- Lies between a recording camera and its tray on a racing quadcopter, to stop the camera turning on its single screw and to soften vibration.
- The tray is 36 wide and 32 long. The camera's underside is 33 wide and 47 long, with edges rounded at 2.5 mm.
- The gap between them is 1 mm.
- The 1/4-20 screw passes 10 mm behind the tray's middle, on the centre line.
- The camera weighs 40 g; a 1.5 m drop loads it with about 20 N.
- It must stay on the tray when the camera is taken off. Outdoor use, dry; 400 a year.

Grip and a little give point to rubber, and EPDM stands up to sun and weather. The 1 mm gap sets the sheet. At 29 x 30 mm the pad stays 1 mm inside the tray's ends and covers the camera's whole flat width, so the friction acts well away from the screw and resists turning.

The 6.6 mm hole clears the 6.35 mm screw and sits 10 mm from the middle. Corners are rounded at 1 mm. The shape is one outline and one hole, so it is die-cut from self-adhesive sheet, and the adhesive keeps it on the tray. The screw should only be nipped up, because overtightening squeezes the pad and lowers the camera.

The model, in build123d:

```python
"""Camera pad. The tripod screw presses the camera on to it; the origin is its middle."""

from build123d import *

TAPE, PAD_R = 1.0, 1
CAMERA = (33, 47, 17)
TRAY_FROM = 13
TRAY_TO = 45
TRIPOD_AT = 19
TRIPOD_CLEAR = 6.6


def pad(width, length, thickness=TAPE):
    with BuildPart() as foam:
        with BuildSketch():
            RectangleRounded(width, length, PAD_R)
        extrude(amount=thickness)
    return foam.part


with BuildPart() as rubber:
    add(pad(CAMERA[0] - 4, TRAY_TO - TRAY_FROM - 2))
    with Locations((0, (TRAY_FROM + TRAY_TO) / 2 - TRIPOD_AT)):
        Hole(TRIPOD_CLEAR / 2)

result = rubber.part
```
